- Keeps rain off four screws that hold a pyramid adapter on top of an ankle housing, and gives the joint a smooth look.
- Datum: the housing's flat top, z = 0, on the adapter's axis.
- The adapter's flange lies in a recess of 59 mm, whose chamfer ends at 59.8 mm. The housing's top reaches out to radius 31.9.
- From radius 29.45 at z = 0 the flange rises as a cone to radius 19 at z = 4.16. There a short cylinder of 38 mm diameter begins, which runs into a dome at z = 5.11.
- Screw heads: four, 9.5 mm across, on radius 24.5, tops at z = 1.75.
- A receiver above can tilt by 5°. Its edge then comes down to z = 5.35 at radius 20.
- No load beyond handling. Rain, sweat and knocks.
- Must come off for service.
- Yearly need: 300.

Nothing loads this piece, so it can be a thin shell that fills the space between screw heads and tilting receiver. I turn it from 6061 and anodise it. It is hollowed and parted off first, then held by its rim while the outer cone is turned.

The outside is 62 mm across, just inside the housing's edge. A rim 1 mm wide stands on the housing beyond the recess's chamfer. From there a cone with a wall of 0.85 mm, measured along the axis, rises to z = 5.11 at the bore. That leaves about 0.25 mm over the screw heads. Under the receiver at full tilt it leaves 0.5 mm at the receiver's edge, but only 0.3 mm at the cover's bore, where the receiver's flat mouth passes at z = 5.44.

The bore is 38.2 mm, 0.1 mm a side larger than the cylinder at the dome's foot. A bed of neutral silicone seals bore and rim, and the cover can still be peeled off to reach the screws.

CAD program (CadQuery, mm):

```python
"""Pyramid cover. The smooth disc round the dome. Bedded in neutral silicone, it keeps rain out of the flange's screws, and peels off for service.
Here z = 0 is the pyramid's foot, 10 mm above the housing's top, which lies at z = -10."""

import math
import cadquery as cq

HOUSING_TOP = 134
DOME_TOP, DOME_R, POST_R = 144, 30, 10.5
DOME_RISE = math.sqrt(DOME_R ** 2 - POST_R ** 2)
DISC_R, DISC_RIM, DOME_FOOT_R = 31, 1.5, 19
DISC_WALL = 0.85
GLUE_GAP = 0.1

DISC_Z = HOUSING_TOP - DOME_TOP
DOME_FOOT_Z = math.sqrt(DOME_R ** 2 - DOME_FOOT_R ** 2) - DOME_RISE
PYRAMID_COVER_TOP = [(DISC_R, DISC_Z), (DISC_R, DISC_Z + DISC_RIM), (DOME_FOOT_R + GLUE_GAP, DOME_FOOT_Z)]
PYRAMID_COVER_INSIDE = [(DISC_R - 1, DISC_Z), (DISC_R - 1, DISC_Z + 0.95), (DOME_FOOT_R + GLUE_GAP, DOME_FOOT_Z - DISC_WALL)]
profile = PYRAMID_COVER_TOP + PYRAMID_COVER_INSIDE[::-1]

result = cq.Workplane("XZ").polyline(profile).close().revolve(360, (0, 0), (0, 1))
```
